Four battery packs lie in the drone as one block, 180 mm wide, 210 long and 140 high, strapped to a 3 mm tray. We need a stop for each end of the block, the same piece at both.

Measure from the block's end face and the tray's top. A foam pad, 46 x 100 x 3 mm, is stuck between stop and packs. Two M4 threads under the tray lie 27 mm from the end face and 24 mm apart. The stop must slide 6 mm either way on its screws, since pack lengths vary and the crew trims the balance with it.

The front one comes off at each pack change, by hand, with knurled screws 16 mm across. Worst case is the aircraft standing on its nose: all four packs, 102 N, against one stop. 240 a year.

An angle bent once from 3 mm sheet does the job: a foot on the tray and an upright against the pad. 5052-H32 aluminium takes the 4 mm inside radius without cracking, and laser cutting with one bend needs no tooling.

The upright is 50 mm wide and 115 mm high, so the whole pad has backing round its edge. The foot is 40 mm long and points away from the packs, where fingers can reach the screws. Two 4.5 mm slots give the 6 mm of travel each way.

The pad's middle is 61 mm above the tray, so 102 N makes 6.2 N m. Across the slots the foot has 41 x 3 mm left, or 61 mm³, which gives about 100 MPa; the sheet yields at about 190. Higher up the moment falls, so a 30 x 64 mm window can come out of the upright and save 14 g. The free corners are rounded to 6 mm, to spare packs and hands.

The model, in build123d:

```python
"""Battery stop. y = 0 is the upright's face on the pad, 3 mm off the packs' end face, and the foot runs toward -y; z = 0 is the tray's top."""

from build123d import *

STOP, STOP_T, STOP_R, STOP_SCREWS = (50, 40, 115), 3, 4, [(-12, -24), (12, -24)]  # the packs' two stops: width, foot, height
STOP_WINDOW = (30, 64, 12, 0, 72)  # width, height, radius, place
STOP_SLIDE = 6
CLEAR = {2: 2.4, 2.2: 2.5, 2.9: 3.3, 3: 3.4, 4: 4.5, 5: 5.5, 6: 6.6}


def outline(corners, grow=0):
    with BuildSketch() as sketch:
        Polygon(*[c[:2] for c in corners], align=None)
        for x, y, radius in corners:
            if radius:
                fillet(sketch.vertices().sort_by_distance((x, y, 0))[0], radius)
        if grow:
            offset(amount=grow, kind=Kind.INTERSECTION)
    return sketch.face()


def oblong(width, length, radius, x=0, y=0):
    return [(x + i * width / 2, y + j * length / 2, radius) for i, j in ((-1, -1), (1, -1), (1, 1), (-1, 1))]


def prism(face, start, end, plane=Plane.XY):
    return Solid.extrude(plane.offset(start) * face, plane.z_dir * (end - start))


def stop_slots():
    with BuildSketch() as sketch:
        with Locations(STOP_SCREWS):
            SlotCenterToCenter(2 * STOP_SLIDE, CLEAR[4], rotation=90)
    return sketch.sketch


width, foot, height = STOP
with BuildPart() as part:
    with BuildSketch(Plane.YZ):
        add(outline([(-foot, 0, 0), (0, 0, STOP_R + STOP_T), (0, height, 0), (-STOP_T, height, 0), (-STOP_T, STOP_T, STOP_R), (-foot, STOP_T, 0)]))
    extrude(amount=width / 2, both=True)
    fillet(part.edges().filter_by(Axis.Y).group_by(Axis.Z)[-1] + part.edges().filter_by(Axis.Z).group_by(Axis.Y)[0], 6)
    extrude(stop_slots(), STOP_T, dir=(0, 0, 1), mode=Mode.SUBTRACT)
    add(prism(outline(oblong(*STOP_WINDOW)), 0, STOP_T, Plane.XZ), mode=Mode.SUBTRACT)

result = part.part
```
